- Floor of a robot's upper body. Datum: its centre, x across, y rearward, in mm.
- Covers surround it: inside 360 × 388, corners about R46, ends crowned 9.
- Supports below: M6 bolts at (±98, 8), (±98, 138); M4 at (±112, −164), (±108, −97).
- Four posts above, M5 from below: (±130, ±120). Each presses 62 N, plus or minus 130 N when the robot is pushed until it tips.
- Circuit boards, M3, held 12 above the floor's underside: x = 0, ±85 at y = −2, 96; x = 0, ±70 at y = −67, −17.
- Computer, M4 from above: (±74, −152), (±74, −92).
- Cover brackets, M5 from above: (±154, 20).
- Cable bundles pass at (±40, 120) in grommets for 30 holes.
- Dry inside; edges may get damp.
- 300 a year.

Posts and supports do not line up, so the floor bends between them. The longest offset is 37 mm, from a rear post to its support. The worst post load is 62 + 130 = 192 N, which gives 7.1 N m. A strip 40 mm wide, less a 6.6 mm bolt hole, carries this at 142 MPa in 3 mm sheet. Mild steel S235 has enough reserve, and its stiffness keeps the posts upright.

A flat plate with many holes suits laser cutting: changes cost nothing and no tool is needed. Powder coating protects the edges.

The outline follows the covers with a gap of 1.5 mm, so they slide over it. Computer and cover brackets are screwed from above, so those holes take clinch nuts, 5.4 mm for M4 and 6.4 mm for M5. The twelve board points have 4.2 mm holes for clinched standoffs. No loose nut is then needed underneath, where the base leaves little room.

The part in build123d (millimetres):

```python
"""Body floor."""

import math
from bisect import bisect
from build123d import *

WALL = 3
SIDE_DRAFT = 1.5  # degrees: the covers' flanks close in, away from the covers' seam at y = 0
TOP = 1037
FLANK = [(183.5, 150, 0), (180, 480, 2500), (162, 842, 220), (110, TOP, 36), (0, TOP, 0)]
FRONT = [(199.5, 150, 0), (166, 835, 200), (72, TOP, 15), (0, TOP, 0)]
BACK = [(198.5, 150, 0), (178, 850, 250), (160, TOP, 15), (0, TOP, 0)]
PLAN = [(150, 50, 10), (480, 44, 8), (800, 28, 5), (885, 20, 0.1), (TOP, 14, 0.1)]  # height, corner radius, crown of the face
BACK_PLAN = [(150, 50, 8.4), (600, 40, 8.6), PLAN[2], (885, 20, 3.5), PLAN[4]]
LUG_FOOT_Y = 20
FLOOR_Z, FLOOR_T = 200, 3
GAP_POSTS = [(112, -164), (108, -97)]
SPACERS = [(98, 8), (98, 138)]
POST_X = 130
POST_Y = 120
HARNESS_X, HARNESS_Y, HARNESS_D = 40, 120, 30
COMPUTER_Y = -122
COMPUTER_HOLES = (148, 60)
BOARD_MARGIN = 5
POWER_BOARD, POWER_Y = (180, 108), 47
CONTROL_BOARD, CONTROL_Y = (150, 60), -42
FLOOR_TOP = FLOOR_Z + FLOOR_T
CLEAR = {3: 3.4, 4: 4.5, 5: 5.5, 6: 6.6, 10: 10.2}  # holes that screws pass through
CLINCH = {4: (5.4, 7.9, 2), 5: (6.4, 8.7, 2), 6: (8.7, 11, 4)}  # self-clinching nuts: hole, diameter, height
SIDES = (-1, 1)


def both(points):
    """The points and their mirror images across x = 0."""
    return [(side * x, y) for x, y in points for side in SIDES]


def grid(w, d, x=0, y=0):
    return [(x + i * w / 2, y + j * d / 2) for j in SIDES for i in SIDES]


def between(rows, z):
    k = min(max(bisect([row[0] for row in rows], z), 1), len(rows) - 1)
    a, b = rows[k - 1], rows[k]
    return [p + (q - p) * (z - a[0]) / (b[0] - a[0]) for p, q in zip(a[1:], b[1:])]


def corner_centre(w, f, r, crown):
    """Centre of the corner round between a drafted flank and a crowned face, and the face's radius."""
    big = ((w - r) ** 2 + crown ** 2) / (2 * crown)
    out, along = Vector(1, 0).rotate(Axis.Z, -SIDE_DRAFT), Vector(0, -1).rotate(Axis.Z, -SIDE_DRAFT)
    start = Vector(w, 0) - out * r
    reach = start - Vector(0, big - f)
    b = reach.dot(along)
    return start + along * (math.sqrt(b * b - reach.dot(reach) + (big - r) ** 2) - b), big


def half_plan(w, f, r, crown, grow=0, past=0):
    """Edges of the front half of a plan: flank, corner, crowned face, corner, flank; past the seam by past."""
    centre, big = corner_centre(w, f, r, crown)
    out, ahead = Vector(1, 0).rotate(Axis.Z, -SIDE_DRAFT), (centre - Vector(0, big - f)).normalized()
    b, m, c = (centre + way * (r + grow) for way in (out, (out + ahead).normalized(), ahead))
    a = Vector(b.X + (past - b.Y) * math.tan(math.radians(SIDE_DRAFT)), past)
    a2, b2, m2, c2 = (Vector(-p.X, p.Y) for p in (a, b, m, c))
    return [Edge.make_line(a, b), Edge.make_three_point_arc(b, m, c), Edge.make_three_point_arc(c, (0, -f - grow), c2),
            Edge.make_three_point_arc(c2, m2, b2), Edge.make_line(b2, a2)]


def contour(corners, wall):
    """Rows (height, distance) along a rounded contour, moved in by wall."""
    with BuildLine() as line:
        FilletPolyline([c[:2] for c in corners], radius=[c[2] for c in corners[1:-1]])
    rows = {}
    for edge in line.edges():
        for k in range(41):
            point, way = edge @ (k / 40), edge % (k / 40)
            way = way if way.X < 0 else -way
            z = round(point.Y + wall * way.X, 6)
            rows[z] = max(rows.get(z, 0), point.X - wall * way.Y)
    return sorted(rows.items())


LUG_FOOT_X = dict(lower=154, upper=130)
POSTS = grid(2 * POST_X, 2 * POST_Y)
STANDOFF_D = 4.2


def holed(outline, holes, thickness):
    """A flat plate on z = 0; holes: (points, diameter)."""
    with BuildPart() as plate:
        extrude(outline, thickness, dir=(0, 0, 1))
        for points, d in holes:
            with Locations(*points):
                Hole(d / 2)
    return plate.part


def nut_holes(nuts):
    return [(points, CLINCH[m][0]) for m, points in nuts.items()]


HARNESS = both([(HARNESS_X, HARNESS_Y)])


def board_holes(size, x=0, y=0):
    w, d = (side - 2 * BOARD_MARGIN for side in size)
    return grid(w, d, x, y) + [(x, y + side * d / 2) for side in SIDES if w > 120]


FLOOR_STANDOFFS = board_holes(POWER_BOARD, 0, POWER_Y) + board_holes(CONTROL_BOARD, 0, CONTROL_Y)
COMPUTER_BOLTS = grid(*COMPUTER_HOLES, 0, COMPUTER_Y)
LUG_BOLTS = {level: both([(x, LUG_FOOT_Y)]) for level, x in LUG_FOOT_X.items()}
FLOOR_NUTS = {4: COMPUTER_BOLTS, 5: LUG_BOLTS["lower"]}

plans = [half_plan(between(contour(FLANK, 0), FLOOR_TOP)[0], between(contour(face, 0), FLOOR_TOP)[0], *between(plan, FLOOR_TOP), -WALL - 1.5) for face, plan in ((FRONT, PLAN), (BACK, BACK_PLAN))]
outline = Face(Wire([*plans[0], *[e.rotate(Axis.Z, 180) for e in plans[1]]]))
holes = [(HARNESS, HARNESS_D), (both(SPACERS), CLEAR[6]), (POSTS, CLEAR[5]), (both(GAP_POSTS), CLEAR[4]), (FLOOR_STANDOFFS, STANDOFF_D), *nut_holes(FLOOR_NUTS)]

result = holed(outline, holes, FLOOR_T)
```
